This seal lies between a motor's housing and the cast plate that carries its power connector, and keeps out dust and water jets (IP65).

- Plate: 72 x 78 mm with 10 mm corner radii. Its underside is hollow in the middle: 58 x 64 mm, with the corners cut off by 11 mm each way.
- Housing: a flat milled seat under the whole rim.
- Four M4 screws at ±28, ±31 mm from the plate's centre. Each tightens on a steel washer, 7 mm outside and 0.5 mm thick, which sets the gap and earths the plate.
- Up to about 100 °C; the joint is opened for repairs.
- 3,000 a year.

The washers fix the gap at 0.5 mm, so the seal must fill that gap with little force and without hardening at 100 °C. Closed-cell silicone foam does so. At 0.8 mm as cut, it is squeezed by 0.3 mm, or 37.5 %.

The outline is the plate's, set in by 0.2 mm all round so that the squeezed foam has room before it shows at the edge: 71.6 x 77.6 mm. The inner edge follows the hollow, which leaves a rim 6.8 mm wide along the sides.

Four 7 mm holes fit round the washers and hold them in place while the plate is laid on. Between each hole and the hollow 2.9 mm of foam remain, so a screw hole cannot leak inward. The shape is flat, so a steel-rule die cuts it in one stroke.

The model, in CadQuery:

```python
"""Plate gasket."""

import cadquery as cq

GASKET_T, GASKET_SET, GASKET_INSET = 0.8, 0.5, 0.2  # closed-cell silicone foam as cut, and as squeezed
LIMITER = (4.3, 7, GASKET_SET)  # steel washers in the gaskets, on which the screws tighten
PLATE_HALF = (36, 39)
PLATE_R = 10
PLATE_SCREW_EDGE = 8
PLATE_HOLES = [(sx * (PLATE_HALF[0] - PLATE_SCREW_EDGE), sy * (PLATE_HALF[1] - PLATE_SCREW_EDGE)) for sx in (1, -1) for sy in (1, -1)]
PLATE_RIM = 7

room = (
    cq.Workplane("XY")
    .rect(2 * (PLATE_HALF[0] - PLATE_RIM), 2 * (PLATE_HALF[1] - PLATE_RIM))
    .extrude(GASKET_T)
    .edges("|Z")
    .chamfer(11)
    .edges("|Z")
    .fillet(3)
)

result = (
    cq.Workplane("XY")
    .rect(2 * (PLATE_HALF[0] - GASKET_INSET), 2 * (PLATE_HALF[1] - GASKET_INSET))
    .extrude(GASKET_T)
    .edges("|Z")
    .fillet(PLATE_R)
    .faces(">Z")
    .workplane(origin=(0, 0, 0))
    .pushPoints(PLATE_HOLES)
    .hole(LIMITER[1])
    .cut(room)
)
```
